- Rear wheel of a tracked pool cleaner. The track turns it; it has no drive of its own.
- Datum: the wheel's axis and its inner face; widths run outward.
- Track: its inside runs at radius 75 mm. Its teeth are 5 mm high, 48 to a turn, and lie from 12 to 44 mm out.
- Bearing bush, pressed in from the inner face: 34.6 mm across, tapering to 33.9 mm at 35 mm, with two keys 4 mm wide that stand out 1.6 mm over the first 2.2 mm.
- Outer cover: 145 mm across, sits at 45.5 mm. Its four hooks, at radius 62.3 to 65.4 mm and 12 to 28 mm either side of a centre line, grip a face at 26.5 mm.
- A screwdriver must reach a body screw behind the wheel, 62 mm from the axis.
- Body: beyond 56 mm from the axis its side stands 5.5 mm out, and that screw's head, 6.7 mm across, reaches 8.4 mm. The wheel must clear both.
- Load: up to 160 N, from the track's pull and from being set down full of water; 20 rpm, in water with sand.
- 60,000 a year.

The track must neither climb off nor wear the wheel, so I mould rim and teeth as one piece in acetal, which slides well when wet. Forty-eight teeth stand between the track's own. A flange from 7.5 to 11 mm guides them on the inside with 1 mm to spare, and the cover's edge does so on the outside, with 1.5 mm.

A 3 mm web carries the rim at 26.5 to 29.5 mm, in the middle of the track's teeth, so the track's pull doesn't tip the rim. From there a drum steps back to the inner face and the hub. The rim starts 2 mm clear of the body's side and runs round the outside of the screw's head, with 1 mm to spare. Twelve thin ribs stiffen the steps, and nothing needs a slide.

The web's inner face serves the cover's hooks, through four windows. Eight holes of 8.6 mm on a 62 mm radius let a driver through once the wheel is turned to suit.

The hub is 35 mm long and tapers with the bush. Two slots take its keys.

The model, in CadQuery:

```python
"""Idler wheel."""

import math
import cadquery as cq

WHEEL_R = 75
WHEEL_TEETH = 48
BELT_TOOTH_H = 5
RIM_R, RIM_FROM, RIM_TO, WEB_AT, HUB_L = 66.6, 7.5, 45.5, 26.5, 35
BUSH_D = 34.6
HOOK_R, HOOK_Y = RIM_R - 2, (12, 28)  # the wheel covers' snap hooks
WALL = 3.0  # the web, and the disc at the inner face
DRAFT = 0.7


def pad(x0, x1, y0, y1, z0, z1, draft=DRAFT):
    """A block that has these sizes at z0 and narrows toward z1 by draft."""
    d = abs(z1 - z0) * math.tan(math.radians(draft))
    return (
        cq.Workplane("XY", origin=((x0 + x1) / 2, (y0 + y1) / 2, z0))
        .rect(x1 - x0, y1 - y0)
        .workplane(offset=z1 - z0)
        .rect(x1 - x0 - 2 * d, y1 - y0 - 2 * d)
        .loft(ruled=True)
    )


def polar(r, angle):
    return r * math.cos(math.radians(angle)), r * math.sin(math.radians(angle))


def ring_of(solid, count, first=0.0):
    return solid.newObject([
        solid.val().rotate(cq.Vector(0, 0, 0), cq.Vector(0, 0, 1), first + 360 * k / count)
        for k in range(count)
    ])


def hook_strips(r0, r1, z0, z1, spare=0.0):
    """The four pieces of a ring at which a wheel cover hooks into its wheel."""
    middle, width = (HOOK_Y[0] + HOOK_Y[1]) / 2, HOOK_Y[1] - HOOK_Y[0] + 2 * spare
    plane = cq.Workplane("XY", origin=(0, 0, z0))
    bands = plane.pushPoints([(0, -middle), (0, middle)]).rect(160, width).extrude(z1 - z0)
    return plane.circle(r1).circle(r0).extrude(z1 - z0).intersect(bands)


def bush_keys(play=0.0):
    """Two keys under the flange of a wheel's bush, which keep it from turning in the hub."""
    return ring_of(pad(BUSH_D / 2 - 1, BUSH_D / 2 + 1.6 + play, -2 - play, 2 + play, -0.5, 2.2 + play, draft=2), 2)


root, bore, web_top = WHEEL_R - BELT_TOOTH_H - 0.4, BUSH_D / 2, WEB_AT + WALL
flange = RIM_FROM + 3.5

body = (
    cq.Workplane("XZ")
    .polyline([
        (bore, 0), (47, 0), (47.4, WEB_AT), (RIM_R, WEB_AT), (RIM_R + 0.25, RIM_FROM), (WHEEL_R, RIM_FROM),
        (WHEEL_R, flange - 0.6), (root, flange), (root - 0.35, RIM_TO),
        (RIM_R + 0.2, RIM_TO), (RIM_R, web_top), (44.4, web_top), (44, WALL), (bore + 3, WALL),
        (bore + 2.65, HUB_L), (bore - 0.35, HUB_L),
    ])
    .close()
    .revolve(360, (0, 0, 0), (0, 1, 0))
)

tooth = (
    cq.Workplane("XY", origin=(0, 0, flange - 1))
    .polyline([(root - 1.5, -2.05), (WHEEL_R - 0.05, -1.15), (WHEEL_R - 0.05, 1.15), (root - 1.5, 2.05)])
    .close()
    .workplane(offset=RIM_TO - (flange - 1))
    .polyline([(root - 1.5, -1.7), (WHEEL_R - 0.4, -0.8), (WHEEL_R - 0.4, 0.8), (root - 1.5, 1.7)])
    .close()
    .loft(ruled=True)
)
body = body.union(ring_of(tooth, WHEEL_TEETH, 180 / WHEEL_TEETH))
body = body.union(ring_of(pad(bore + 1.5, 45.5, -1.1, 1.1, WALL - 1, web_top - 1), 6, 30))
body = body.union(ring_of(pad(45.8, RIM_R + 1.3, -1.1, 1.1, WEB_AT + 1, RIM_FROM + 8), 6))
body = body.cut(hook_strips(HOOK_R - 4.5, HOOK_R + 0.15, WEB_AT - 0.01, web_top + 0.01, 0.4))

# a driver reaches the body screw through these
driver_holes = (
    cq.Workplane("XY", origin=(0, 0, web_top))
    .pushPoints([polar(62, a) for a in (45, 75, 105, 135, 225, 255, 285, 315)])
    .circle(4.3)
    .extrude(-WALL)
)
body = body.cut(driver_holes)
body = body.cut(bush_keys(0.15))

result = body
```
